Design the barrel of a 50x microscope objective for wafers; 200 a year.

Datum: the shoulder that meets the turret; z down. The turret has an M32 x 0.75 thread, 6 mm deep. The shoulder sits in a recess round it, 34.3 mm across and up to 1.4 mm deep. The wafer lies at z 45, and at least 12 mm above it must stay free. A dust lip limits the barrel to 34.5 mm in diameter for the first 5 mm; below that, neighbours leave 44 mm.

A finished lens cell goes in from above. Its rim is 27.78 mm across and spans z -1 to 4. It stands on a loose ring of 27.7 x 25.4 mm, nominally 2 mm thick and lapped to set focus. A lock ring, M28.5 x 0.5 and 3.5 mm high, holds it down. Below the rim the cell is at most 18.6 mm across and ends at z 30.

Darkfield light comes down around the cell as a ring. Its mean diameter is 20 mm at z -1 and it spreads outward by 4°. The barrel must send it to the wafer on the axis. The lenses must stay within 0.02 mm of the thread's axis. Users handle and wipe it.

Centring decides the process. Thread, shoulder and cell seat are turned in one chucking, from brass C360, which cuts cleanly and takes a polish. The outside is chrome plated against handling.

The cell ends at 30 mm, so the barrel is 31 mm long and leaves 14 mm above the wafer. The seat is 27.8 mm across with its floor at z 6, where the 2 mm ring stands. Above it follows the lock ring's thread.

The ring of light is turned inward by a polished cone in the bore. At z 26 its middle has spread to a radius of 10 + 27 x tan 4° = 11.9 mm, with 19 mm left to the wafer. It must leave at atan(11.9 / 19) = 32°, so the wall leans by (32 - 4) / 2 = 14°. The mouth is 20 mm wide and lets the light out past the cell.

Outside, the barrel is 34 mm for the first 10 mm, so it enters the turret's recess of 34.3 mm and passes the dust lip. Then it widens to a 36 mm grip with two grooves, and tapers toward the tip.

The part in build123d (millimetres):

```python
"""Objective 50x. The origin lies on the shoulder's plane; z points up, toward the thread, so the brief's depths are negative here."""

from math import atan, radians, tan
from typing import NamedTuple
from build123d import *

HERE, FLIP = Location(), Rot(180, 0, 0)
CUT = Mode.SUBTRACT


def lift(z):
    return Pos(0, 0, z)


OBJECTIVE_THREAD = (32, 0.75)
CUBE_BORE = 23
PARFOCAL, BARREL_BORE = 45, 26.5
CELL_D = 17
CELL_SEAT_D = 27.8
CELL_RIM = (-4, 1)
PARFOCAL_RING = 2
BARREL_TOP = 4.5
LOCK_THREAD = (28.5, 0.5)
RING_LIGHT, RING_SPREAD, RING_LENS = (CELL_D, CUBE_BORE), 4, (CELL_RIM[1], 4)  # darkfield: the ring's diameters, degrees that its lens turns it outward, ends of that lens


class Lens(NamedTuple):
    """A cemented group; its seat's z points to the end of the cell that it goes in by."""

    name: str
    d: float
    focal: float
    edge: float
    crown: float
    seat: Location


class Optics(NamedTuple):
    length: float
    band: float
    lenses: list


OPTICS = {
    "50x": Optics(31, 10, [Lens("Rear lens", 8, -3.333, 3, -1, lift(-9) * FLIP), Lens("Middle lens", 16, 17.5, 4.5, 1.5, lift(-17) * FLIP), Lens("Front lens", 17, 14, 4.5, 1.5, lift(-24) * FLIP)]),
    "5x": Optics(30, 14, [Lens("Rear lens", 14, 19.85, 3, 1, lift(-3)), Lens("Middle lens", 8, -6.7, 3, -1, lift(-12) * FLIP), Lens("Front lens", 12, 14.84, 2.5, 1.5, lift(-23) * FLIP)]),
    "20x": Optics(41.5, 16, [Lens("Rear lens", 15, -39.23, 4, -1, lift(-1.5)), Lens("Middle lens", 14, 15.5, 3, 2, lift(-28.5)), Lens("Front lens", 11, 32.88, 2.5, 0.5, lift(-37.5) * FLIP)]),
}


def outline(*corners):
    """A polygon through (u, v); a third number rounds that corner."""
    with BuildSketch() as sketch:
        with BuildLine():
            Polyline(*[corner[:2] for corner in corners], close=True)
        make_face()
        for corner in corners:
            if len(corner) == 3:
                fillet(sketch.vertices().sort_by_distance((*corner[:2], 0))[0], corner[2])
    return sketch.sketch


def turned(*profile, mode=Mode.ADD, at=HERE):
    """Revolves a profile of (diameter, z) about z."""
    section = outline(*[(corner[0] / 2, *corner[1:]) for corner in profile])
    revolve(at * Plane.XZ.location * section, Axis(at.position, Plane(at).z_dir), mode=mode)


def relief(d, pitch, shoulder, way):
    """The groove in which an outside thread ends at a shoulder; way: along z toward its tip."""
    end = shoulder + way * round(1.6 * pitch, 1)
    turned((round(d - 1.4 * pitch, 1), shoulder), (d, shoulder), (d, end), (round(d - 1.4 * pitch, 1), end), mode=CUT)


def objective_barrel(power):
    """M32 x 0.75. The middle of the darkfield ring meets the polished cone 5 over the tip, and goes on to the focus."""
    length, band, _ = OPTICS[power]
    z, lip = 5 - length, 2 - length
    r = sum(RING_LIGHT) / 4 + (RING_LENS[0] - z) * tan(radians(RING_SPREAD))
    slope = tan((atan(r / (PARFOCAL + z)) - radians(RING_SPREAD)) / 2)
    cone = [(round(2 * (r - (z - lip) * slope), 1), lip), (BARREL_BORE, round(z + (BARREL_BORE / 2 - r) / slope, 1))]
    outside = [(31, BARREL_TOP), (32, 4), (32, 0), (34, 0), (34, -band), (33, -band), (33, -band - 1), (36, -band - 1), (36, 8 - length), (31, 3.5 - length), (22, -length)]
    floor, nut, run_out = CELL_RIM[0] - PARFOCAL_RING, LOCK_THREAD[0], CELL_RIM[1] - 1.5
    seat = [(BARREL_BORE, floor), (CELL_SEAT_D, floor), (CELL_SEAT_D, run_out - 0.5), (nut, run_out), (nut, BARREL_TOP)]
    turned(*outside, (20, -length), *cone, *seat)
    relief(*OBJECTIVE_THREAD, 0, 1)


with BuildPart() as barrel:
    objective_barrel("50x")
    for z in (-18, -21):
        turned((35, z), (37, z), (37, z - 1), (35, z - 1), mode=CUT)

result = barrel.part
```
